- Job: carries a cable gripper on a slotted bench rail, and lets it be shifted along the rail or lifted off whole.
- Datum: centre of the gripper's flat underside, Z up, X along the rail.
- Gripper: underside 66 × 44 mm, resting at Z = 0. Below it hangs a block 30 (X) × 28 (Y) × 11 mm deep, corners R4. The block's rear face, at Y = +14, has two M4 threads at X = ±4, Z = −6.
- Rail: 38 mm wide, long edges R3, with an 8 mm T-slot along the middle of its top.
- Load: the cable pulls with up to 20 N toward −Y, 233 mm above the datum.
- Access: tools reach the rear and, with the gripper off, the top.
- Dry indoor lab; 5 a year.

The foot must hold a tall gripper against 20 N × 233 mm = 4.7 N m, yet release it from behind. At five a year it is printed in PA12, 68 × 46 × 15 mm.

The pocket is 0.3 mm larger than the block each way. Its rear wall stands exactly at Y = 14, so the two M4 lock screws draw the block against a fixed face. That wall is 4.5 mm thick under the screw heads, with an 8 mm high slot behind it for heads and driver. The pocket is 11.3 mm deep, so the gripper rests on the foot's top and not on the block.

Two M6 screws at X = ±23 go into slot nuts. The rail's flat top ends 16 mm from its middle, so at the rail they see about 20 × 248/16 = 310 N together. Their 7.8 mm deep counterbores keep the heads below the gripper. A 7.7 mm wide tongue in the slot keeps the foot square to the rail.

The model, in build123d:

```python
"""Rail foot."""

from build123d import *

PLAY = 0.3  # between printed faces
LEAD_IN = 0.4
WAIST_T = 44
DRIVER_D = 8  # height of the slot for the lock screws' heads and driver
KEY_H = 2
BLOCK_L, BLOCK_W, BLOCK_H, BLOCK_R = 30, 28, 11, 4  # block under the gripper, for the foot's pocket
LOCK_X, LOCK_Z, LOCK_WALL = 4, -6, 4.5  # two screws from behind hold it there and free the finished gripper
CLEAR = {1.6: 1.8, 2: 2.2, 2.5: 2.9, 3: 3.4, 4: 4.5, 6: 6.6, 8: 8.5}
FOOT_W, FOOT_H, FOOT_R, FOOT_BOLT_X = 68, 15, 8, 23
BOLT_SINK_D = 12.6
BOLT_SINK = 7.8
RAIL_SLOT = 8
LOW = (Align.CENTER, Align.CENTER, Align.MIN)
HIGH = (Align.CENTER, Align.CENTER, Align.MAX)
LOCK_SCREWS = [Pos(x, BLOCK_W / 2, LOCK_Z) * Rot(-90, 0, 0) for x in (-LOCK_X, LOCK_X)]


def block_pocket():
    """The lock screws draw the block against its rear wall."""
    with BuildPart() as pocket:
        with BuildSketch():
            with Locations((0, -PLAY / 2)):
                RectangleRounded(BLOCK_L + PLAY, BLOCK_W + PLAY, BLOCK_R / 2)
        extrude(amount=-BLOCK_H - PLAY)
        with Locations(*LOCK_SCREWS):
            Cylinder(CLEAR[4] / 2, LOCK_WALL, align=LOW)
        with BuildSketch(Plane.XZ.offset(-BLOCK_W / 2 - LOCK_WALL)):
            with Locations((0, LOCK_Z)):
                SlotCenterToCenter(2 * LOCK_X, DRIVER_D)
        extrude(amount=-BLOCK_W)
    return pocket.part


pocket = block_pocket()
with BuildPart() as foot:
    with BuildSketch():
        RectangleRounded(FOOT_W, WAIST_T + 2, FOOT_R)
    extrude(amount=-FOOT_H)
    with Locations((0, 0, -FOOT_H)):
        Box(FOOT_BOLT_X, RAIL_SLOT - PLAY, KEY_H, align=HIGH)  # tongue in the rail's slot
    chamfer(foot.edges().group_by(Axis.Z)[0], LEAD_IN)
    with Locations((-FOOT_BOLT_X, 0), (FOOT_BOLT_X, 0)):
        CounterBoreHole(CLEAR[6] / 2, BOLT_SINK_D / 2, BOLT_SINK)
    add(pocket, mode=Mode.SUBTRACT)

result = foot.part
```
